- Job: grip for a driven wheel of a 2.2 kg indoor robot, on tile, wood and low carpet, and over the edges of 12 mm sills.
- Datum: the wheel's axis, with z = 0 at the hub's inboard face.
- Hub: an ABS rim of 59 mm diameter at z 1, tapering to 58.7 mm at z 17. A flange of 61 mm diameter fills z 0 to 1.
- Rolling diameter: 66 mm, which sets the robot's height above the floor.
- Room: a wheel arch of 34.4 mm radius; a gear case begins at z 18.
- Load 9 N, falling to 4 N when the wheel hangs low; driving force up to 10 N for moments.
- It must not creep round or come off the rim, nor mark floors.
- 100,000 a year.

With as little as 4 N on it, the tyre needs a soft surface with edges that catch a sill. I mould TPE straight onto the ABS hub, in a grade made to bond to ABS. It bonds there, so it can't creep, and nobody has to stretch tyres over rims.

It fills z 1 to 17 behind the flange and is about 3.6 mm thick at the crown. The tread has two rows of 44 grooves, 1.8 mm wide at the tyre's faces, at a pitch of 4.7 mm. The rows are staggered by half a pitch, so a block of one row meets the floor beside a groove of the other and the wheel runs more evenly. About 2.3 mm of material stays under the grooves.

The mould parts round the middle, in a shallow band 0.4 mm below the crown, so flash never touches the floor. Beside it the tread falls 0.6 mm toward each face, and every groove runs out through its own face, so the grooves don't hold the halves. The band does: each half's lip there must slip over the crown beside it, which stands up to 0.45 mm higher. That squeezes the tyre by about an eighth of its thickness. Soft TPE gives that much, and the band's sides slope at about 45° to ease the lip over.

The part in build123d (millimetres):

```python
"""Tyre. Two staggered rows of blocks beside a middle band; z = 0 is the inboard face of the wheel."""

import math
from build123d import *

DRAFT = 1.0
DEEP_DRAFT = 0.6
TYRE_R = 33
TYRE_W = 17
RIM_R = 29.5
TREADS = 44


def lean(height, draft=DRAFT):
    return height * math.tan(math.radians(draft))


def poly(*corners):
    """A polygon; a corner's third number is its radius."""
    with BuildSketch() as s:
        turn = sum(a[0] * b[1] - b[0] * a[1] for a, b in zip(corners, corners[1:] + corners[:1]))
        Polygon(*[c[:2] for c in corners[:: 1 if turn > 0 else -1]], align=None)
        for c in corners:
            if len(c) > 2 and c[2]:
                fillet(s.vertices().sort_by_distance((*c[:2], 0))[0], c[2])
    return s.sketch


def rect(x0, x1, y0, y1, r=0):
    return poly((x0, y0, r), (x1, y0, r), (x1, y1, r), (x0, y1, r))


def prism(sketch, z0, z1, draft=DRAFT):
    """The sketch drawn from z0 to z1, narrowing on its way by the draft."""
    way, solids = Vector(0, 0, z1 - z0), []
    for face in (Pos(0, 0, z0) * sketch).faces():
        solid = Solid.extrude(face, way)
        sides = [f for f in solid.faces() if abs(f.normal_at().Z) < 0.5]
        solids.append(solid.draft(sides, Plane((0, 0, z0), z_dir=way), draft) if draft else solid)
    return Part(solids)


def cut(*solids):
    add([s for solid in solids for s in solid.solids()], mode=Mode.SUBTRACT)


def turned(*corners):
    """A profile in (r, z) revolved about z."""
    return Solid.revolve((Plane.XZ * poly(*corners)).face(), 360, Axis.Z)


def wheel_rim():
    """The hub's outside, from its inboard face at z = 0."""
    return [(0, 0), (RIM_R + 1, 0), (RIM_R + 1, 1), (RIM_R, 1), (RIM_R - lean(TYRE_W - 1, DEEP_DRAFT), TYRE_W)]


middle, root = 1 + (TYRE_W - 1) / 2, TYRE_R - 1.3
with BuildPart() as tyre:
    add(turned(wheel_rim()[-2], (TYRE_R - 0.6, 1), (TYRE_R, middle - 1), (TYRE_R - 0.4, middle - 0.6), (TYRE_R - 0.45, middle + 0.6), (TYRE_R, middle + 1), (TYRE_R - 0.6, TYRE_W), wheel_rim()[-1]))
    for face, stagger in ((0, 0), (TYRE_W + 1, 0.5)):
        groove = prism(rect(root, TYRE_R + 2, -0.9, 0.9), face, middle + math.copysign(0.5, face - middle))
        cut(*[Rot(0, 0, 360 * (k + stagger) / TREADS) * groove for k in range(TREADS)])

result = tyre.part
```
